Wanted: a cooled block that holds a laser head's fibre receiver and collimating lens in line. Heights run up the beam axis from the head body's top face; x points to the front; left is as seen from there.

- Head body: M3 threads at x = 11 and −20 mm, 13 mm to each side. A spacer ring, 18 mm across, stands 12 mm out of it and pushes the lens up through a 2 mm O-ring squeezed to 1.6 mm.
- Lens: 18 mm across, 3 mm thick at the rim, flat side up.
- Fibre receiver: M22 × 1, 8 mm long. The fibre's end lies 15 mm above its shoulder and must be 37.4 mm above the lens's flat face.
- Beam: 4.8 mm.
- Water at 3 bar through two M5 fittings on the left; none may reach the optics.
- Room: 36 mm wide, x from −54 to +20 mm.
- 300 a year.

The lens's distance sets the height. Ring, squeezed O-ring and lens stack up to 12 + 1.6 + 3 = 16.6 mm, where the flat side meets its seat. The fibre's end belongs at 16.6 + 37.4 = 54 mm and the receiver's shoulder 15 mm lower, so the block is 39 mm high.

It is milled from 6061-T6, which conducts heat well. Lens bore and receiver thread share the beam axis. The lens enters from below into an 18 mm bore, and above its seat 14 mm stay open, almost three times the beam.

Cooling needs only three drillings: two ports from the left, 16 mm apart in height, and a vertical hole that joins them and is plugged on top. They lie 34 mm behind the axis, with more than 20 mm of metal before the lens bore, so no seal stands between water and optics. The block reaches back to x = −48 mm to hold them.

Four sunk M3 screws run down to the body.

CAD program (build123d, mm):

```python
"""Collimator block. The head body's top face, from which the brief counts heights, lies at z = 54 here."""

from dataclasses import dataclass
from functools import cache
from build123d import *

PITCH = {2.5: 0.45, 3: 0.5, 4: 0.7, 5: 0.8, 6: 1, 8: 1.25, 12: 1.75}
SUNK_HEAD = 2.24  # ISO 10642, in diameters
DRILL_POINT = 0.3  # 118 degrees, in diameters
HEAD_W = 36
HEAD_TOP = 54
HEAD_CHAMFER = 1.5
COLLIMATOR_FRONT, COLLIMATOR_BACK, COLLIMATOR_TOP = 16, -48, 93
OPTIC_D = 18
OPTIC_T = 3
LENS_RING_L = 14
LENS_RING_PILOT = 2
LENS_APERTURE = 14
OPTIC_CORD_GAP = 1.6
WATER_X, WATER_Z = -34, (64, 80)
FLIP = Rot(180, 0, 0)
LEFT = Rot(90, 0, 0)


@dataclass(frozen=True)
class Holes:
    """A pattern of like holes; each place lies on the face with its z pointing out of the metal."""
    name: str
    places: list
    d: float
    depth: float
    thread: float = 0  # tapped length
    fine: float = 0  # pitch, if not coarse
    sunk: bool = False
    draw: float = 0  # of a countersink whose screw stands off its axis
    counterbore: tuple = ()  # diameter, depth
    reamed: bool = False

    pitch = property(lambda h: h.fine or PITCH[h.d])
    core = property(lambda h: round(h.d - h.pitch + 0.001, 2 if h.d < 3 else 1))
    bit = property(lambda h: h.core if h.thread else h.d)
    point = property(lambda h: DRILL_POINT * h.bit if h.bit < 12 else 0)  # larger drills are flat


def drill(*patterns):
    """Cuts hole patterns into the part that is being built."""
    for h in patterns:
        steps = [(h.d, 0), (h.d, -h.depth)]
        if 0 < h.thread < h.depth:
            steps[1:] = [(h.d, -h.thread), (h.core, -h.thread), (h.core, -h.depth)]
        if h.sunk:
            mouth = sink_d(h)
            steps[:1] = [(mouth, 0), (h.d, (h.d - mouth) / 2)]
        if h.counterbore:
            wide, deep = h.counterbore
            steps[:1] = [(wide, 0), (wide, -deep), (h.d, -deep)]
        steps[0] = (steps[0][0] + 0.2 * h.sunk, 0.1)
        tool = revolve(half_section([(0, 0.1), *steps, (0, -h.depth - h.point)]), Axis.Z, mode=Mode.PRIVATE)
        with Locations(*h.places):
            add(tool, mode=Mode.SUBTRACT)


def sink_d(holes):
    return round(SUNK_HEAD * int(holes.d) + (2 * holes.draw or 0.05), 2)


def outline(points, plane=Plane.XY):
    """A closed sketch through (x, y) or (x, y, corner radius)."""
    with BuildSketch(plane) as sketch:
        Polygon(*[p[:2] for p in points], align=None)
        for x, y, r in (p for p in points if len(p) == 3):
            fillet(sketch.vertices().sort_by_distance((x, y, 0))[0], r)
    return sketch.sketch


def half_section(points):
    """The sketch of a turned shape, through (diameter, z) or (diameter, z, corner radius)."""
    return outline([(d / 2, *rest) for d, *rest in points], Plane.XZ)


def on_left(x, z, out=0):
    return Pos(x, -HEAD_W / 2 - out, z) * LEFT


def collimator_screw_places(z):
    return [Pos(x, y, z) for x in (11, -20) for y in (13, -13)]


WATER_PORTS = [on_left(WATER_X, z) for z in WATER_Z]
WATER_PLUG = Pos(WATER_X, 0, COLLIMATOR_TOP)
COLLIMATOR_SEAT = LENS_RING_L - LENS_RING_PILOT + OPTIC_CORD_GAP + OPTIC_T
COLLIMATOR_HOLES = [
    Holes("beam bore", [Pos(0, 0, HEAD_TOP) * FLIP], LENS_APERTURE, COLLIMATOR_TOP - HEAD_TOP, counterbore=(OPTIC_D, COLLIMATOR_SEAT)),
    Holes("fibre socket thread", [Pos(0, 0, COLLIMATOR_TOP)], 22, 12, 10, fine=1),
    Holes("screw holes", collimator_screw_places(COLLIMATOR_TOP), 3.4, COLLIMATOR_TOP - HEAD_TOP + 0.5, counterbore=(6, 6)),
    Holes("water ports", WATER_PORTS, 5, HEAD_W / 2 + 2, 6),
    Holes("water way", [WATER_PLUG], 5, COLLIMATOR_TOP - WATER_Z[0] + 2, 6.5)]


def chamfered_box(x0, x1, half, corner):
    side = [(x0, half - corner), (x0 + corner, half), (x1 - corner, half), (x1, half - corner)]
    return side + [(x, -y) for x, y in side[::-1]]


def collimator_outline():
    return chamfered_box(COLLIMATOR_BACK, COLLIMATOR_FRONT, HEAD_W / 2, HEAD_CHAMFER)


@cache
def make_collimator_block():
    with BuildPart() as block:
        extrude(outline(collimator_outline(), Plane.XY.offset(HEAD_TOP)), amount=COLLIMATOR_TOP - HEAD_TOP)
        drill(*COLLIMATOR_HOLES)
    return block.part


result = make_collimator_block()
```
